- Bearing for the pivot of a drone's folding leg, one in each wall of the leg's housing.
- The pivot is a plain 5 mm steel pin, fixed in the leg, that ends level with the housing's outer face.
- The housing is aluminium, with a 7.0 mm bore entered from outside. The leg's flank lies 5.9 mm inside the outer face, and the bush must also keep the leg central.
- Movement is 70° in about five seconds, twice a flight.
- Worst load is a hard landing with the leg at rest: 750 N across each bush.
- Dust and cut grass; greased at assembly only.
- 800 a year.

Slow swings under a high standing load suit a plain bearing. Brass runs well on a steel pin with little grease and turns quickly from bar.

The body is 7.03 mm across, a 0.03 mm press in the 7.0 mm bore, and its last 0.5 mm tapers to 6.6 mm so that it starts straight. A flange 9 mm across and 1 mm thick stops it on the outer face. From there it reaches 5.85 mm in, so it ends 0.05 mm short of the leg's flank and centres the leg without a washer.

The bore is 5.05 mm, reamed in the same chucking as the outside so that the two are concentric. The landing load gives 750 / (5 x 5.85) = 26 MPa, modest for brass at rest.

CAD program (CadQuery, mm):

```python
"""Pivot bush."""

import cadquery as cq

PIVOT_D = 5
CHEEK_T = 15
TONGUE_W = 18.2
BUSH_D = 7

length = CHEEK_T - TONGUE_W / 2 - 0.05

result = (
    cq.Workplane("XZ")
    .polyline([
        (0, 1),
        (4.5, 1),
        (4.5, 0),
        (BUSH_D / 2 + 0.015, 0),
        (BUSH_D / 2 + 0.015, 0.5 - length),
        (BUSH_D / 2 - 0.2, -length),
        (0, -length),
    ])
    .close()
    .revolve(360, (0, 0), (0, 1))
    .faces(">Z")
    .workplane(origin=(0, 0, 0))
    .hole(PIVOT_D + 0.05)
)
```
